- End piece that fills the gap between a drone's foam elevator and the tail cone, and takes the knocks when the tailplane half is slid on.
- Datum: hinge line, and the seat face on the tail cone (x = 0, outward positive).
- The foam's end face, to which it is joined, runs from x = 32 near the hinge line to x = 37 at the trailing edge, 59 mm behind.
- The outside continues the elevator: about 15 mm thick at the front, 3.4 mm at the trailing edge.
- It swings 28° up and 22° down with the elevator. A fixed fitting stands 1.6 mm ahead of the hinge line, and the seat face does not move.
- It carries only its own air load. Weight this far aft costs balance.
- 2,000 a year, for left and right; strong sun.

Little load and a tapering hollow shape suit a thin injection moulding in ASA, which stands the sun. It is a tray with walls of about 1.3 mm, and 2 mm at the trailing edge. The closed end is glued to the foam, and the open end faces the tail cone, so the core draws straight out.

The hollow runs on to 2 mm from the trailing edge, with 1.3 mm left above and below; the core's edge is still at least 1.2 mm thick. A stouter core that stopped 7.8 mm short would leave a solid strip 3.4 to 5.8 mm thick, up to 4.5 times the other walls. That would sink, cool slowly and add weight at the very back.

The inner edge stops 1.5 mm from the seat face and never rubs. The front wall is flat and lies 3.2 mm behind the hinge line. At 28° its corner, some 7.6 mm from the chord plane, swings to about 0.8 mm ahead of that line. The fixed fitting stands at 1.6 mm, so 0.8 mm remains. Setting the wall back does the work of a bevel.

The section is the same above and below the chord plane, so the piece turned over fits the other side and one mould is enough.

The part in FreeCAD (millimetres):

```python
"""Elevator root, as it lies on the right side.

The seat face is at x = 44, the hinge line at y = -972 and z = 0; y points forward, and z = 0 is the chord plane.
"""

import math
import FreeCAD as App
import Part
from FreeCAD import Vector

EDGE = 3.4
TAILPLANE_Z, TAIL_HALF, SEAT_X = 88, 0.052, 44
TAIL_ROWS = [(SEAT_X, -802, -1031), (290, -846, -1019)]  # x, leading edge, trailing edge
WEDGE = [(63, -802), (81, -1031)]  # the line in which the black root fittings meet the foam
HINGE_GAP = 1.6
END_GAP = 1.5
REAR_WALL = 2  # the hollow ends this far before the trailing edge, lest a thick strip there sink
ELEVATOR_AT = (104, -972, TAILPLANE_Z)


def between(a, b, first):
    """The row that lies in a straight line between two rows, at that value of their first column."""
    return [u + (v - u) * (first - a[0]) / (b[0] - a[0]) for u, v in zip(a, b)]


def ordinate(t, depth, edge=EDGE):
    """Height of an aerofoil's surface over the chord at the part t of it (NACA four-digit thickness)."""
    return depth * (2.969 * math.sqrt(t) - 1.26 * t - 3.516 * t ** 2 + 2.843 * t ** 3 - 1.036 * t ** 4) + edge / 2 * t


def band(x, lead, trail, up, low, front, back, inset):
    """The stretch of an aerofoil at x from front to back, thinner by inset above and below."""
    ys = [front + (back - front) * (k / 10) ** 1.6 for k in range(11)]
    upper, lower = ([Vector(x, y, sense * (ordinate((y - lead) / (trail - lead), depth) - inset)) for y in ys]
                    for sense, depth in ((1, up), (-1, low)))
    top, bottom = Part.BSplineCurve(), Part.BSplineCurve()
    top.interpolate(upper)
    bottom.interpolate(lower)
    return Part.Wire([top.toShape(), Part.makeLine(upper[-1], lower[-1]),
                      bottom.toShape(), Part.makeLine(lower[0], upper[0])])


def tail_shape(lead, trail):
    return lead, trail, TAIL_HALF * (lead - trail), TAIL_HALF * (lead - trail)


def wedge_x(y):
    return between(*[corner[::-1] for corner in WEDGE], y)[1]


def inboard_of_wedge(shift=0):
    """A block over the plan of all that lies inboard of the tailplane's foam."""
    ys = (WEDGE[0][1] + 20, WEDGE[1][1] - 20)
    corners = [(0, ys[0]), *[(wedge_x(y) + shift, y) for y in ys], (0, ys[1])]
    plan = Part.makePolygon([Vector(x, y, -20) for x, y in corners + corners[:1]])
    return Part.Face(plan).extrude(Vector(0, 0, 40))


def wedge_body(start, front, back, wall=0):
    """A stretch of the tailplane's root section from x = start to the foam, or with wall the hollow in it."""
    def section(x, less):
        shape = tail_shape(*between(*TAIL_ROWS, x)[1:])
        behind = max(back, shape[1] + REAR_WALL * bool(wall)) + less
        return band(x, *shape, front - less, behind, wall + less - 0.3)

    wedge = Part.makeLoft([section(start - bool(wall), 0), section(WEDGE[1][0] + 1, 0.4)], True)
    return wedge.common(inboard_of_wedge(-wall))


ELEVATOR_FITTING = (SEAT_X + END_GAP, ELEVATOR_AT[1] - 2 * HINGE_GAP, TAIL_ROWS[0][2])


def fitting_room(fitting, wall):
    start, front, back = fitting
    return wedge_body(start, front - wall, back + wall, wall)


root = wedge_body(*ELEVATOR_FITTING).cut(fitting_room(ELEVATOR_FITTING, 1.3))

result = root
Part.show(result)
```
